We need the housing for a hull crawler's power electronics, which also carries its tether gimbal. It hangs under the deck. Datum: the arm's slew axis, which crosses the deck 6 mm forward of its middle; y toward the tether, heights below the deck's underside.

- Deck: five M6 screws at (-41.5, 173), (41.5, 173), (0, 129), (-42, 82) and (42, 112).
- Electronics: a stack 66 wide, from y = -8 to 116 and 43 high with its wiring, comes in from below on a flat 8 mm lid.
- Gimbal: two ears with inner faces at x = ±49, each on four M5 screws at y = 150 and 170, 18 and 42 down. Between them the tether's 36 mm nose, its front edge chamfered by 3, reaches forward to y = 165 and swings 24.5 degrees each way about an upright axis at y = 213.
- Five sockets, 7/16-20 UNF: two in front, two on the +x side, one opposite.

Stay within x = ±75 and, with the lid, 65 below the deck. Sea water to 150 m; the crawler's 400 N may hang from the ears. 12 a year.

One piece has to be a pressure housing and a bracket for the tether. I mill it from a 6061 billet and anodise it: there is no weld to leak, and 12 a year would not repay a casting pattern.

The room is 70 x 131 mm and 44 deep, which leaves 1 mm over the stack. Its 10.5 mm corners let a stout cutter reach the roof. That roof is 6 mm thick; as a long clamped plate it sees 1.5 x 70² / (2 x 6²) = 102 MPa at 150 m, against a yield of 276. The 14 mm side and front walls give the sockets full threads. Where no socket sits, 9 mm pockets in the sides save weight and leave 5 mm.

Behind the room two horns run back to the ears, with a 70 mm gap in which the tether's nose swings. The lid face has a groove 2.05 deep for a 2.62 cord, a squeeze of 22%, and ten M4 threads outside it.

The model, in CadQuery:

```python
"""Hub."""

from math import radians, tan
import cadquery as cq

X, Y, Z = cq.Vector(1, 0, 0), cq.Vector(0, 1, 0), cq.Vector(0, 0, 1)
PITCH = {2: 0.4, 2.5: 0.45, 3: 0.5, 4: 0.7, 5: 0.8, 6: 1, 8: 1.25, 11.11: 1.27, 24: 1.5}
PORT = 11.11  # 7/16-20 UNF port of a wet-mate bulkhead socket
GROOVE_W = 3.4
GROOVE_D = 2.05
GROOVE_LAND = 2
ROOM_R = 10.5
DECK_Z = 98
DECK_T = 8
UNDER = DECK_Z - DECK_T
HUB_X = 49
HUB_Y = (-25, 180)
HUB_Z = 40
HUB_LID_END = 134
HORN_X = 35
HUB_ROOM_X, HUB_ROOM_Y, HUB_ROOF = 35, (-11, 120), 84
HUB_SCREWS = [(-41.5, 173), (41.5, 173), (0, 129), (-42, 82), (42, 112)]
HUB_LID_SCREWS = [(x, y) for x in (-44.5, 44.5) for y in (-4, 55, 114)] + [(-18, -20.5), (18, -20.5), (-18, 129.5), (18, 129.5)]
HUB_FRONT_PORTS, HUB_SLEW_PORT, HUB_FEED_PORT = [(-18, 73), (18, 73)], (81, 73), (103, 57)  # the power lead enters on the left, the signal lead on the right
TETHER_Z = 62
TETHER_PITCH_Y = 198
EAR_SCREWS = [(y, z) for y in (-48, -28) for z in (-14, 10)]


def at_x(x, points):
    return [(x, y, z) for y, z in points]


def at_y(y, points):
    return [(x, y, z) for x, z in points]


def at_z(z, points):
    return [(x, y, z) for x, y in points]


def shifted(points, dx=0, dy=0):
    return [(x + dx, y + dy) for x, y in points]


def tapped(part, m, points, way, depth, through=False):
    """Cuts tapped holes from these points into the piece."""
    r = m / 2
    outline = [(0, 0), (r, 0), (r, depth)]
    if through:
        outline.append((0, depth))
    else:
        core, end = r - PITCH[m] / 2, depth + 1.6 * PITCH[m]
        outline += [(core, depth), (core, end), (0, end + core * tan(radians(20)))]
    room = cq.Workplane("XZ").polyline(outline).close().revolve(360, (0, 0, 0), (0, 1, 0)).val()
    rooms = [room.moved(cq.Plane(origin=p, normal=way).location) for p in points]
    return part.cut(cq.Compound.makeCompound(rooms))


def hub_room(height, by=0):
    """The hub's room up from the lid, grown sideways by this much."""
    y0, y1 = HUB_ROOM_Y
    return (
        cq.Workplane("XY", origin=(0, (y0 + y1) / 2, HUB_Z))
        .rect(2 * (HUB_ROOM_X + by), y1 - y0 + 2 * by)
        .extrude(height)
        .edges("|Z")
        .fillet(ROOM_R + by)
    )


def make_hub():
    """Holds converter, hub board and the drivers of slew and lift; its two horns carry the tether gimbal. z runs up from the hull's steel, and the deck's underside is at z = 90."""
    hub = (
        cq.Workplane("XY", origin=(0, 0, HUB_Z))
        .polyline([
            (-HUB_X, HUB_Y[0]),
            (HUB_X, HUB_Y[0]),
            (HUB_X, HUB_Y[1]),
            (HORN_X, HUB_Y[1]),
            (HORN_X, HUB_LID_END + 2),
            (-HORN_X, HUB_LID_END + 2),
            (-HORN_X, HUB_Y[1]),
            (-HUB_X, HUB_Y[1]),
        ])
        .close()
        .extrude(UNDER - HUB_Z)
    )
    hub = hub.edges("|Z and >>Y[2]").fillet(10.5)  # between the horns
    hub = hub.edges("|Z and <Y").fillet(6)
    hub = hub.edges("|Z and >Y").fillet(2)
    hub = hub.cut(hub_room(HUB_ROOF - HUB_Z))

    for s, end in ((-1, 74), (1, 58)):  # lightening
        y0, z0, z1 = HUB_Y[0] + 8, HUB_Z + 14, UNDER - 4
        hub = hub.cut(
            cq.Workplane("YZ", origin=(s * HUB_X, (y0 + end) / 2, (z0 + z1) / 2))
            .rect(end - y0, z1 - z0)
            .extrude(-s * 9)
            .edges("|X")
            .fillet(7.5)
        )

    # an O-ring's groove round the room
    groove = hub_room(GROOVE_D, GROOVE_LAND + GROOVE_W).cut(hub_room(GROOVE_D, GROOVE_LAND))
    hub = hub.cut(groove)

    hub = tapped(hub, 4, at_z(HUB_Z, HUB_LID_SCREWS), Z, 10)
    hub = tapped(hub, 6, at_z(UNDER, HUB_SCREWS), Z * -1, 10)
    hub = tapped(hub, PORT, at_y(HUB_Y[0], HUB_FRONT_PORTS), Y, HUB_ROOM_Y[0] - HUB_Y[0], through=True)
    hub = tapped(hub, PORT, [(HUB_X, *HUB_SLEW_PORT)], X * -1, HUB_X - HUB_ROOM_X, through=True)
    for s in (-1, 1):
        hub = tapped(hub, PORT, [(s * HUB_X, *HUB_FEED_PORT)], X * -s, HUB_X - HUB_ROOM_X, through=True)
        hub = tapped(hub, 5, at_x(s * HUB_X, shifted(EAR_SCREWS, TETHER_PITCH_Y, TETHER_Z)), X * -s, 8)
    return hub


result = make_hub()
```
